The brush head hangs from two lugs behind its rail. Design the foot that joins a lug to the rail; 600 a year, for outdoor wet use.

Datum: the lug's middle plane, at mid-height of the rail's rear face.
- The rail is 30 mm high, with one slot at mid-height for M6 nuts.
- The lug is 15 mm thick. Its root has a tenon 16 mm high and 5 mm long.
- The pivot is 92 mm behind the rail. On its line, a fixed arm fills the space from 9 to 24 mm inboard of the datum. The pivot pin's end reaches 35.5 mm inboard, and its head 11.5 mm outboard.
- The screws must be turned with a straight key from behind, with the head hanging in place.

Each pivot carries about 50 N up or down.

The key's path decides the layout. Inboard, the key has to pass the pin's end, so the screw stands 39.4 mm from the lug's middle. Outboard it has to pass the pin's head, and 16.6 mm is enough. The foot is therefore 74 mm long with the lug off centre, and as high as the rail, 30 mm.

It is 6 mm 6061-T6 plate, laser-cut and welded to the lug, then powder-coated. A 15.4 x 16.4 mm mortise places the lug with 0.2 mm of play a side. The tenon stops 1 mm short of the rail, so the foot sits flat.

The pivot's load makes 50 N x 92 mm = 4.6 N m. Over half the rail's height, 15 mm, that is about 307 N for both screws. The outboard one stands nearer the lug and takes 39.4/56 of it, about 215 N; the inboard one takes about 90 N. Holes of 6.6 mm suit M6.

CAD program (CadQuery, mm):

```python
"""Lug base. z = 0 lies on the rail's rear face, and z runs to the rear; x runs outboard from the foot's middle, so the lug's middle plane is at x = 11.4."""

import cadquery as cq

SIDES = (1, -1)
CLEAR = {3: 3.4, 4: 4.5, 5: 5.5, 6: 6.6, 8: 9.0}
SERIES_30 = (30, 8.2, 2.2, 16.5, 5.3, 6, 6.8, 2)
PIVOT_X = 283
BUSH_FLANGE = 1
ARM, BASE, TENON, TENON_PLAY = 15, 6, 16, 0.4
END_PLAY = 0.4
LUG_X = PIVOT_X + ARM + BUSH_FLANGE + END_PLAY
LUG_BASE_X, LUG_BASE_WIDTH, LUG_SCREWS = 288, 74, 28
HEAD_CELL = SERIES_30[0]


def bracket_base(width, height, mortise_x, holes):
    base = (
        cq.Workplane("XY")
        .box(width, height, BASE, centered=(True, True, False))
        .edges("|Z")
        .fillet(2)
        .faces(">Z")
        .workplane(origin=(0, 0, 0))
        .moveTo(mortise_x, 0)
        .rect(ARM + TENON_PLAY, TENON + TENON_PLAY)
        .cutThruAll()
    )
    for x, y, d in holes:
        base = base.faces(">Z").workplane(origin=(0, 0, 0)).moveTo(x, y).hole(d)
    return base


def make_lug_base():
    return bracket_base(LUG_BASE_WIDTH, HEAD_CELL, LUG_X - LUG_BASE_X, [(s * LUG_SCREWS, 0, CLEAR[6]) for s in SIDES])


result = make_lug_base()
```
